- Housing of a robot's last two axes: it swings about a cross axis and carries a turning tool flange in front.
- Datum: where the axes cross; x forward, y left, z up.
- A 50 mm way for the torch cable must stay open along x.
- Right: bend gear output, 46 mm spigot, six M5 on a 27 mm circle, face at y = −38. The screws can only be reached from the left.
- Front: crossed roller bearing 86 × 8 mm from x = 74, a 1.2 mm shim behind it, and a cap with six M4 on 95 mm at x = 86. Rear shaft seal 63 × 5 mm from x = 34.
- Gear pinion along y at x = 45.5, z = −26.25, in a 28 × 8 mm bearing. Its gears lie between y = 47 and 55, under a cover, which also carries the pinion's outer bearing and the cross axis' left pivot. Six M4 and two 4 mm dowels hold the cover at y = 55.
- 12 kg tool, 56 N m peak. Grease inside, welding dust outside.
- 30 a year.

Three bores have to lie true to each other: the cross axis, the tool axis and the pinion. I put them all in one casting, so that no joint lies between the pinion's inner bearing and the tool flange's. The pinion's outer bearing and the left pivot do lie beyond a joint, in the cover, so two dowels keep that true to the casting. A356 is light at the far end of the arm, and sand casting needs no die.

The nose is 106 mm across, which leaves a 10 mm wall round the 86 mm bearing, except on the left, where the gears' pocket thins it to 4 mm. The cap's M4 threads sit in that wall. Behind the bearing the bore steps down to the seal and then to the 50 mm cable way.

The flat right cheek is screwed to the bend gear. The left one carries the cover and has an 8 mm deep pocket for the gears. From its floor a 36 mm bore runs inward, so that a hex key reaches the bend gear's six screws. Its mouth is a 37 mm seat for a sealing cap, which keeps the grease in.

Grease goes in through an M6 thread below. Its outlet is left to the cover.

The part in CadQuery (millimetres):

```python
"""Wrist body."""

import math
import cadquery as cq

PITCH = {4: 0.7, 6: 1}
DRAFT, STOCK, LEAD_IN, TAP_RUN_OUT = 1.5, 3, 0.5, 3  # degrees; mm on cast faces; chamfer of seats; pitches
REAM_STOCK, REAM_RUN_OUT = 0.2, 1.5


def polar(r, degrees):
    return r * math.cos(math.radians(degrees)), r * math.sin(math.radians(degrees))


def bolt_circle(d, count, start=0):
    return [polar(d / 2, start + 360 * k / count) for k in range(count)]


BEND_GEAR_CORE, BEND_GEAR_CORE_HOLES = 46, bolt_circle(27, 6)
TWIST_PAIR = (1, 70, 35)
TWIST_SPAN = TWIST_PAIR[0] * (TWIST_PAIR[1] + TWIST_PAIR[2]) / 2
HYPOID_ANGLE = 30
WRIST_BORE = 50
FLANGE_BEARING = (70, 86, 8)
HEAD_BEARING = (12, 28, 8)
NOSE_R = 53
NOSE_REAR = 30
NOSE_FRONT = 86
CHEEK_RIGHT = -40
CHEEK_LEFT = 55
GEAR_FLOOR = 47
CAP_POINTS = bolt_circle(95, 6, 30)
REAR_SEAL_X = 34
RING_X = 51
BEARING_X = 74
REAR_SEAL = (55, 63, 5)
MESH_SHIM = (80.6, 85.6, 1.2)
CHEEK_CAP = (37, 7)
CHEEK_R, HYPOID_AT = 35, polar(TWIST_SPAN, HYPOID_ANGLE)
CHEEK_SCREW_FLOOR = -30
GEAR_COVER_SCREWS = [(-19.5, -19.5), (28, -23), (78, -15), (76, 58), (16, 58), (-19.5, 19.5)]
CHEEK_DOWELS = [(-6, 36), (60, -18)]
GREASE_IN = (65, 0, -62)

# Faces whose normals point out of the metal
NOSE_FACE = cq.Plane((NOSE_FRONT, 0, 0), (0, 1, 0), (1, 0, 0))
CHEEK_FACE = cq.Plane((0, CHEEK_LEFT, 0), (1, 0, 0), (0, 1, 0))
CHEEK_SCREW_FACE = cq.Plane((0, CHEEK_RIGHT + 2, 0), (1, 0, 0), (0, -1, 0))
GREASE_FACE = cq.Plane(GREASE_IN, (1, 0, 0), (0, 0, -1))


def tangents(circles):
    """For each circle of a counter-clockwise outline: where the outline meets it, the middle of its arc, and where it leaves."""
    normals = []
    for (x0, y0, r0), (x1, y1, r1) in zip(circles, circles[1:] + circles[:1]):
        normals.append(math.degrees(math.atan2(y1 - y0, x1 - x0) - math.acos((r0 - r1) / math.hypot(x1 - x0, y1 - y0))))
    arcs = []
    for k, (x, y, r) in enumerate(circles):
        turn = (normals[k] - normals[k - 1]) % 360
        offsets = [polar(r, normals[k - 1] + turn * share) for share in (0, 0.5, 1)]
        arcs.append([(x + dx, y + dy) for dx, dy in offsets])
    return arcs


def round_circles(plane, circles):
    """An outline of arcs and their common tangents."""
    arcs = tangents(circles)
    outline = cq.Workplane(plane).moveTo(*arcs[0][0])
    for k, (start, middle, end) in enumerate(arcs):
        if k:
            outline = outline.lineTo(*start)
        outline = outline.threePointArc(middle, end)
    return outline.close()


def drafted(plane, low, high):
    """A block whose two ends lean in both ways from the parting plane z = 0."""
    lean = 100 * math.tan(math.radians(DRAFT))
    return (
        cq.Workplane(plane)
        .polyline([
            (low + lean, -100), (high - lean, -100), (high, 0),
            (high - lean, 100), (low + lean, 100), (low, 0),
        ])
        .close()
        .extrude(300, both=True)
    )


def lathe_x(profile):
    """A round body about the x axis, from points (x, radius)."""
    return cq.Workplane("XY").polyline(profile).close().revolve(360, (0, 0), (1, 0))


def lathe_y(profile, x=0, z=0):
    """A round body about an axis along y, from points (radius, y)."""
    return cq.Workplane("XY", origin=(x, 0, z)).polyline(profile).close().revolve(360, (0, 0), (0, 1))


def pad(y0, y1, height):
    """A drafted pad with rounded edges."""
    outline = cq.Sketch().rect(26, y1 - y0).vertices().fillet(8)
    return (
        cq.Workplane("XY", origin=(69, (y0 + y1) / 2, 0))
        .placeSketch(outline)
        .extrude(height, taper=DRAFT)
        .faces(">Z").edges().fillet(4)
    )


def tap(body, face, d, depth, points):
    """Blind tapped holes with the run-out of the tap."""
    return (
        body.copyWorkplane(cq.Workplane(face))
        .pushPoints(points)
        .cboreHole(d - PITCH[d], d, depth, depth + TAP_RUN_OUT * PITCH[d])
    )


# Cast outside
nose = (
    lathe_x([(NOSE_REAR - 4, 0), (NOSE_REAR - 4, 36), (RING_X, NOSE_R), (100, NOSE_R), (100, 0)])
    .edges(cq.selectors.NearestToPointSelector((RING_X, 0, 0)))
    .fillet(8)
    .intersect(drafted("XZ", NOSE_REAR - 1, NOSE_FRONT + 4))
)
CHEEK_PLANE = cq.Plane((0, 0, 0), (1, 0, 0), (0, 1, 0))
right = [(0, 0, 39), (NOSE_FRONT - 2, -22, 8), (NOSE_FRONT - 2, 22, 8)]
left = [
    (0, 0, CHEEK_R),
    (NOSE_FRONT - 8 + 2 * STOCK, -16, 8),
    (NOSE_FRONT - 14 + 2 * STOCK, 54, 14),
    (20, 54, 14),
]
outside = nose
for y0, y1, outline in ((CHEEK_RIGHT - STOCK, -27, right), (25, CHEEK_LEFT + STOCK + 1, left)):
    cheek = round_circles(CHEEK_PLANE, outline).extrude(80, both=True)
    outside = outside.union(cheek.intersect(drafted("YZ", y0, y1)))
outside = outside.union(pad(-24, 24, 68))  # pad for the zero mark
outside = outside.union(pad(-24, 38, -GREASE_IN[2]).mirror("XY"))  # pad for the grease inlet

# Cast core
core = lathe_x(
    [(-10, 0), (-10, 21), (42, 21), (42, 31), (54, 36), (130, 36), (130, 0)]
).intersect(drafted("XZ", 4, 117))
piece = outside.cut(core)

# Nose: front face and the stepped bore for the bearing and the rear seal
piece = piece.cut(cq.Workplane(NOSE_FACE).rect(400, 400).extrude(20))
bearing_r, seal_r = FLANGE_BEARING[1] / 2, REAR_SEAL[1] / 2
shim_x, seal_front = BEARING_X - MESH_SHIM[2], REAR_SEAL_X + REAR_SEAL[2]
piece = piece.cut(lathe_x([
    (NOSE_REAR - 2, 0),
    (NOSE_REAR - 2, WRIST_BORE / 2),
    (REAR_SEAL_X, WRIST_BORE / 2),
    (REAR_SEAL_X, seal_r),
    (seal_front - LEAD_IN, seal_r),
    (seal_front, seal_r + LEAD_IN),
    (seal_front, 36.5),
    (RING_X - 1, 36.5),
    (RING_X - 1, 40),
    (shim_x, 40),
    (shim_x, bearing_r),
    (NOSE_FRONT - LEAD_IN, bearing_r),
    (NOSE_FRONT, bearing_r + LEAD_IN),
    (NOSE_FRONT, 0),
]))
piece = tap(piece, NOSE_FACE, 4, 9.5, CAP_POINTS)

# Right cheek: face, seat of the bend gear and its screws
core_r = BEND_GEAR_CORE / 2
piece = piece.cut(lathe_y([
    (0, CHEEK_RIGHT - 8),
    (41, CHEEK_RIGHT - 8),
    (41, CHEEK_RIGHT),
    (core_r + LEAD_IN, CHEEK_RIGHT),
    (core_r, CHEEK_RIGHT + LEAD_IN),
    (core_r, CHEEK_RIGHT + 2),
    (0, CHEEK_RIGHT + 2),
]))
piece = (
    piece.copyWorkplane(cq.Workplane(CHEEK_SCREW_FACE))
    .pushPoints(BEND_GEAR_CORE_HOLES)
    .hole(5.5, 8)
)

# Left cheek: face and gear room
piece = piece.cut(cq.Workplane(CHEEK_FACE).rect(400, 400).extrude(20))
piece = piece.cut(
    round_circles(CHEEK_FACE, [(0, 0, 21), (*HYPOID_AT, 37)]).extrude(GEAR_FLOOR - CHEEK_LEFT)
)

# Seat of the cheek cap, and the driver's way to the cheek screws
cap_r, cap_floor = CHEEK_CAP[0] / 2, GEAR_FLOOR - CHEEK_CAP[1] - 1
piece = piece.cut(lathe_y([
    (0, GEAR_FLOOR),
    (cap_r + LEAD_IN, GEAR_FLOOR),
    (cap_r, GEAR_FLOOR - LEAD_IN),
    (cap_r, cap_floor),
    (18, cap_floor),
    (18, CHEEK_SCREW_FLOOR),
    (0, CHEEK_SCREW_FLOOR),
]))

# Seat of the head bearing
head_r, head_floor = HEAD_BEARING[1] / 2, GEAR_FLOOR - HEAD_BEARING[2]
piece = piece.cut(lathe_y([
    (0, GEAR_FLOOR),
    (head_r + LEAD_IN, GEAR_FLOOR),
    (head_r, GEAR_FLOOR - LEAD_IN),
    (head_r, head_floor),
    (11, head_floor),
    (11, head_floor - 1),
    (6.5, head_floor - 1),
    (6.5, head_floor - 27),
    (0, head_floor - 27),
], x=HYPOID_AT[0], z=-HYPOID_AT[1]))

# Gear cover screws and dowels
piece = tap(piece, CHEEK_FACE, 4, 8.5, GEAR_COVER_SCREWS)
piece = (
    piece.copyWorkplane(cq.Workplane(CHEEK_FACE))
    .pushPoints(CHEEK_DOWELS)
    .cboreHole(4 - REAM_STOCK, 4, 6, 6 + REAM_RUN_OUT)
)

# Grease inlet, drilled through to the bore and tapped M6
piece = piece.copyWorkplane(cq.Workplane(GREASE_FACE)).pushPoints([(0, 0)]).cboreHole(5, 6, 9, 23)

result = piece
```
